The motor's ratings have to stay readable for its whole life in a workshop with coolant mist. They go on the flat top of a black-painted aluminium housing that can reach 100 °C.

Between the cooling grooves the flat is 64 mm wide. Measured from the flange face, it is free from 36 to 125 mm. The text and code need at least 38 x 62 mm. The surface is never rubbed by anything but a cleaning cloth. 5,000 a year.

A riveted metal plate would need holes in a sealed housing, so this is an adhesive film. PET stands 100 °C and coolant, where paper would not last.

It is 43 x 71 mm: the print area with a margin of at least 2.5 mm all round, and about 10 mm clear of the grooves on each side. An edge hanging over a groove would start to lift.

The corners are rounded by 1 mm, because a sharp corner is the first thing a cloth catches. The film is 0.2 mm thick, enough to go on without creasing. It is white for contrast with the black paint and die-cut in one stroke.

The part in FreeCAD (millimetres):

```python
"""Rating label M. Blank film.

It is drawn about its own middle, which sits 72 mm behind the flange face; x runs across the housing, y points toward the flange, and the glued side is z = 0.
"""

import FreeCAD as App
import Part
from FreeCAD import Vector

FILM = 0.2  # labels

size = (43, 71)  # width, length
radius = 1

film = Part.makeBox(size[0], size[1], FILM, Vector(-size[0] / 2, -size[1] / 2, 0))
corners = [e for e in film.Edges if e.BoundBox.ZLength > FILM / 2]

result = film.makeFillet(radius, corners)
Part.show(result)
```
